The rod described here holds a palletizing robot's wrist level by tying it to a plate at the elbow. Its two pivots are parallel and 1,025 mm apart, each a 40 mm pin with two 40 × 62 × 15 mm taper bearings and 50 × 62 × 5 mm seals; eyes may be up to 55 mm wide. Wrist, gripper and a 100 kg payload at 1.5 g, 220 mm ahead of the wrist pivot, pull it with up to 4.6 kN; a hard stop can briefly push it as hard. A 104 mm round hub lies in its plane, and at the forearm's lower stop the hub's axis comes within 112 mm of the line between the pivots. Stretch or a wrong length tilts the load: hold the eyes within 0.1 mm. Build rate is 50 a year.

Pushed, a bar of 26 × 44 mm buckles only at π² × 170,000 × 64,400/1,025², or about 100 kN, so a plain straight one will do. What matters is length. The bar is 26 × 44 mm: 4.6 kN stretches it by about 0.025 mm, well inside the 0.1 mm allowed for the eyes. Stress at the 9 mm clamping holes is only 4,600/(35 × 26) = 5 MPa.

Depth is limited by the hub. At the stop, 112 − 52 − 22 leaves 38 mm between them.

I cast it in ductile iron, since the eyes are much wider than the bar and would be wasteful to mill from solid. The bar grows to 35 mm wide near the ends and runs into each eye with a 250 mm blend. The eyes are 50 mm wide, faced and bored from each side to a central shoulder. That gives the opposed bearings and their seals a seat each.

The part in CadQuery (millimetres):

```python
"""Side rod."""

import math
import cadquery as cq

FOREARM_L = 1025
DRAFT = 1
STOCK = 3  # on cast faces that are machined
LEAD = 0.8  # lead-in chamfers
EDGE = 0.5
CUP_FIT = 0.025
CLEAR = {3: 3.4, 4: 4.5, 5: 5.5, 6: 6.6, 8: 9, 10: 11, 12: 13.5, 20: 22}
SMALL_OUTER, SMALL_WIDTH, SMALL_SEAL, SMALL_SHOULDER, SMALL_EYE = 62, 15, 5, 56, 50  # 32908
SEAL_GAP = 1
EYE_R = 46
ROD_W, ROD_END_W, ROD_END_L, ROD_DEPTH, ROD_BLEND, EYE_BOSS_R = 26, 35, 72, 44, 250, 43


def spun(profile):
    """A solid of revolution about Z, from (radius, z) corners."""
    return cq.Workplane("XZ").polyline(profile).close().revolve(360, (0, 0, 0), (0, 1, 0))


def dog_bone(length, depth, r, blend):
    """The outline of a bar with round ends, blended into each other."""
    y = depth / 2
    x = math.sqrt((r + blend) ** 2 - (y + blend) ** 2)
    tx, ty = x * r / (r + blend), (y + blend) * r / (r + blend)
    return (
        cq.Workplane("XY")
        .moveTo(x, -y)
        .lineTo(length - x, -y)
        .tangentArcPoint((length - tx, -ty), relative=False)
        .threePointArc((length + r, 0), (length - tx, ty))
        .tangentArcPoint((length - x, y), relative=False)
        .lineTo(x, y)
        .tangentArcPoint((tx, ty), relative=False)
        .threePointArc((-r, 0), (tx, -ty))
        .tangentArcPoint((x, -y), relative=False)
        .close()
    )


# The forged bar, drafted from its parting and thinner between the eyes
half = [(-2 * EYE_R, ROD_END_W / 2), (ROD_END_L, ROD_END_W / 2), (ROD_END_L + 25, ROD_W / 2)]
half += [(FOREARM_L - x, z) for x, z in half[::-1]]
side_view = (
    cq.Workplane("XZ", origin=(0, 2 * EYE_R, 0))
    .polyline([*half, *[(x, -z) for x, z in half[::-1]]])
    .close()
    .extrude(4 * EYE_R)
    .edges("|Y")
    .fillet(15)
)
body = (
    dog_bone(FOREARM_L, ROD_DEPTH, EYE_R, ROD_BLEND)
    .extrude(ROD_END_W, taper=DRAFT)
    .mirror("XY", union=True)
    .intersect(side_view)
)

# The edges where the sides meet the drafted rim
body = body.faces().filter(lambda f: abs(f.normalAt().z) > 0.2).edges("not |Y").fillet(3)

# Drafted eye bosses, machined to width and with their rims broken
face_z = SMALL_EYE / 2
slope = math.tan(math.radians(2 * DRAFT))
face_r = EYE_BOSS_R + STOCK * slope
rim = EDGE / (1 - slope)
boss_half = [(face_r + face_z * slope, 0), (face_r + rim * slope, face_z - rim), (face_r - EDGE, face_z), (0, face_z)]
eye_boss = spun([*boss_half, *[(r, -z) for r, z in boss_half[:0:-1]]])

# Bearing seats with a lead-in at each mouth, and the shoulder between them
floor = face_z - SMALL_SEAL - SEAL_GAP - SMALL_WIDTH  # from the eye's middle to the shoulders that its cups seat on
seat_r = (SMALL_OUTER - CUP_FIT) / 2
seat_half = [
    (SMALL_SHOULDER / 2, floor),
    (seat_r, floor),
    (seat_r, face_z - LEAD),
    (seat_r + LEAD, face_z),
    (0, face_z),
]
eye_bore = spun([*seat_half, *[(r, -z) for r, z in seat_half[::-1]]])

rod = body
for x in (0, FOREARM_L):
    rod = rod.union(eye_boss.translate((x, 0, 0))).cut(eye_bore.translate((x, 0, 0)))

# Clamping holes
clamping_holes = (
    cq.Workplane("XY", origin=(0, 0, -ROD_END_W))
    .pushPoints([(125, 0), (FOREARM_L - 125, 0)])
    .circle(CLEAR[8] / 2)
    .extrude(2 * ROD_END_W)
)

result = rod.cut(clamping_holes)
```
